- Keeps a pair of ball bearings down in its block when the shaft pulls upward with up to 680 N.
- Datum: the shaft's axis.
- Bearing outer ring: 22 mm outside, 13 inside. It stands 0.3 above the block's top.
- Block top: 40 wide; M3 threads 6.5 deep at x ±14, y ±11.
- A locknut turns with the shaft in the middle, 14 across its corners, starting level with the ring.
- A wall stands at y -22; a coupling turns 11.7 mm above the ring.
- Indoor air, no coolant.
- 400 a year.

This is a flat washer with four corners, so I cut it by laser from 3 mm DC01 and zinc plate it. It is 40 x 34 mm, which leaves 5 mm to the wall.

The 18 mm hole has to touch the outer ring alone. It bears on the ring's outermost 2 mm and stays 2 mm clear of the turning locknut.

Thickness follows from the upward pull. Half the plate carries 340 N from its screws at 14 mm to the ring's reaction at about 6.4 mm, or 2.6 N m. Beside the hole 16 mm of width remains, with 16 x 3.04² / 6 = 25 mm³, so the stress is about 105 MPa. That is below the yield of this soft steel, but not by much.

The plate spans a 0.3 mm gap, so the M3 screws are tightened lightly. Full preload would bend it down onto the block.

The model, in CadQuery:

```python
"""Bearing retainer."""

import cadquery as cq


def pair(half, middle=0):
    return [middle - half, middle + half]


PLATE_T = 3.04
CLEAR = {3: 3.4, 4: 4.5, 5: 5.5, 6: 6.6, 8: 9}  # ISO 273 medium
SUPPORT_W = 40
SUPPORT_NOSE = 19
SUPPORT_BORE = 16
RETAINER_SCREWS = [(x, y) for x in pair(14) for y in pair(11)]


retainer = (
    cq.Workplane("XY")
    .rect(SUPPORT_W, 2 * SUPPORT_NOSE - 4)
    .extrude(PLATE_T)
    .edges("|Z")
    .fillet(3)
)
retainer = retainer.cut(
    cq.Workplane("XY").circle(SUPPORT_BORE / 2 + 1).extrude(PLATE_T)
)
retainer = retainer.cut(
    cq.Workplane("XY")
    .pushPoints(RETAINER_SCREWS)
    .circle(CLEAR[3] / 2)
    .extrude(PLATE_T)
)

result = retainer
```
